This part turns a desktop robot arm: it lies on a fixed drum, is driven by a servo from below, and carries the arm's frame on top. Take the drum's rim as z = 0 and the turning axis as centre.

The drum is 70 mm across. Inside its rim stands a pilot ring, 62 mm outside, 2 mm wide and 1.6 mm high. The servo's two-armed nylon horn reaches 16 mm each way; its hub is 7.2 mm across, and its arms are 5.6 mm wide at the root and 4 mm at the tip, 1.5 mm thick, with their top at z = 2.2, give or take the servo's scatter. A 2 mm screw goes down into the servo on the axis. Its head, 3.8 mm across and 1.7 mm high, stands on top of this part, in a recess under the frame's foot 4.6 mm across and 2 mm deep.

The frame's foot is 38 mm long and 52 mm wide, with two M3 screws from below, 14 mm either side of the axis across the arm.

At full reach one side of the rim takes 4 N; the servo stalls at 0.18 N m. The face runs greased. We need 100 a year.

The underside has to run smoothly on the rim, so I print the disc in PLA with that face on the bed. It is 70 mm across and 4 mm thick.

A groove 62.4 mm outside clears the pilot ring by 0.2 mm all round. It is 2 mm deep against a 1.6 mm ring, so the disc rests on the rim and never on the ring.

The horn lies in a pocket 2.4 mm deep. That leaves 0.2 mm above it for epoxy, which sets with the disc resting on the rim and so takes up the servo's scatter in height. The pocket's shape, not the small screw, carries the torque.

On top, two ribs 3 mm high stand 38.6 mm apart and locate the frame's 38 mm foot with 0.3 mm at each end, which keeps the two M3 screws from having to hold it square. The holes are 3.4 mm for these and 2.4 mm for the horn screw.

The part in build123d (millimetres):

```python
"""Turntable."""

from math import acos, atan2, cos, degrees, hypot, radians, sin
from build123d import *

X = Vector(1, 0, 0)
Z = Vector(0, 0, 1)
LOW = (Align.CENTER, Align.CENTER, Align.MIN)
PLAY = 0.3  # between printed faces that pass each other
LEAD_IN = 0.4
M2_CLEAR = 2.4
M3_CLEAR = 3.4
HORN_FIT = 0.15
HORN_HUB_D, HORN_ROOT_W, HORN_TIP_W = 7.2, 5.6, 4
HORN_REACH = 16
DRUM_D = 70
PILOT_D, PILOT_W, PILOT_H, PILOT_PLAY = 62, 2, 1.6, 0.4
DISC_T = 4
DISC_POCKET = 2.4
RIB_L, RIB_W, RIB_H, RIB_BEVEL = 34, 3, 3, 2
FRAME_SCREW_Y = 14
FRAME_L = 38


def polar(r, angle):
    return r * cos(radians(angle)), r * sin(radians(angle))


def bar_outline(*circles):
    """The outline drawn taut round circles (x, y, r), given anticlockwise."""
    spans = []
    for (x0, y0, r0), (x1, y1, r1) in zip(circles, circles[1:] + circles[:1]):
        out = degrees(atan2(y1 - y0, x1 - x0) - acos((r0 - r1) / hypot(x1 - x0, y1 - y0)))
        spans.append((Vector(x0, y0) + Vector(polar(r0, out)), Vector(x1, y1) + Vector(polar(r1, out))))
    with BuildSketch() as outline:
        with BuildLine():
            for (start, end), (following, _) in zip(spans, spans[1:] + spans[:1]):
                Line(start, end)
                TangentArc(end, following, tangent=end - start)
        make_face()
    return outline.sketch


def horn_outline(arms, reach, grow=0.0):
    """A horn seen along its axis, or with grow the pocket for it."""
    with BuildSketch() as outline:
        Circle(HORN_HUB_D / 2 + grow)
        with PolarLocations(0, arms):
            add(bar_outline((0, 0, HORN_ROOT_W / 2 + grow), (HORN_REACH - HORN_TIP_W / 2, 0, HORN_TIP_W / 2 + grow)))
        if reach < HORN_REACH:
            Rectangle(2 * (reach + grow), 2 * HORN_HUB_D, mode=Mode.INTERSECT)
    return outline.sketch


def horn_pocket(mouth, depth, arms=1, reach=HORN_REACH):
    """Cuts the pocket for a horn, with its lead-in, below the plane mouth."""
    extrude(mouth * horn_outline(arms, reach, HORN_FIT), amount=-depth, mode=Mode.SUBTRACT)
    loft([mouth * horn_outline(arms, reach, HORN_FIT + LEAD_IN), mouth.offset(-LEAD_IN) * horn_outline(arms, reach, HORN_FIT)], mode=Mode.SUBTRACT)


def rim(part, axis, *ends):
    """The outer edges of a part's first (0) or last (-1) faces along an axis."""
    levels = part.faces().filter_by(axis).group_by(axis)
    return [edge for end in ends for face in levels[end] for edge in face.outer_wire().edges()]


rib_x = FRAME_L / 2 + PLAY
with BuildPart() as disc:
    Cylinder(DRUM_D / 2, DISC_T, align=LOW)
    fillet(rim(disc, Axis.Z, -1), 1.5)
    chamfer(rim(disc, Axis.Z, 0), LEAD_IN)
    # Two ribs locate the frame
    with BuildSketch(Plane.XZ):
        top = DISC_T + RIB_H
        Polygon((rib_x, DISC_T), (rib_x + RIB_W + 1, DISC_T), (rib_x + RIB_W - 0.5, top), (rib_x + LEAD_IN, top), (rib_x, top - LEAD_IN), align=None)
        mirror(about=Plane.YZ)
    extrude(amount=RIB_L / 2, both=True)
    with BuildSketch(Plane.YZ):
        Polygon((RIB_L / 2, DISC_T), (RIB_L / 2, top), (RIB_L / 2 - RIB_BEVEL, top), align=None)
        mirror(about=Plane.YZ)
    extrude(amount=DRUM_D / 2, both=True, mode=Mode.SUBTRACT)
    # Underneath, the groove for the drum's pilot ring and the horn's pocket; holes for the frame's screws
    with BuildSketch(Plane.XZ):
        outer, inner, roof = (PILOT_D + PILOT_PLAY) / 2, PILOT_D / 2 - PILOT_W - LEAD_IN, PILOT_H + LEAD_IN
        Polygon((inner, 0), (outer + LEAD_IN, 0), (outer, LEAD_IN), (outer, roof), (inner, roof), align=None)
    revolve(mode=Mode.SUBTRACT)
    horn_pocket(Plane((0, 0, 0), X, -Z), DISC_POCKET, arms=2)
    Hole(M2_CLEAR / 2)
    with GridLocations(0, 2 * FRAME_SCREW_Y, 1, 2):
        Hole(M3_CLEAR / 2)

result = disc.part
```
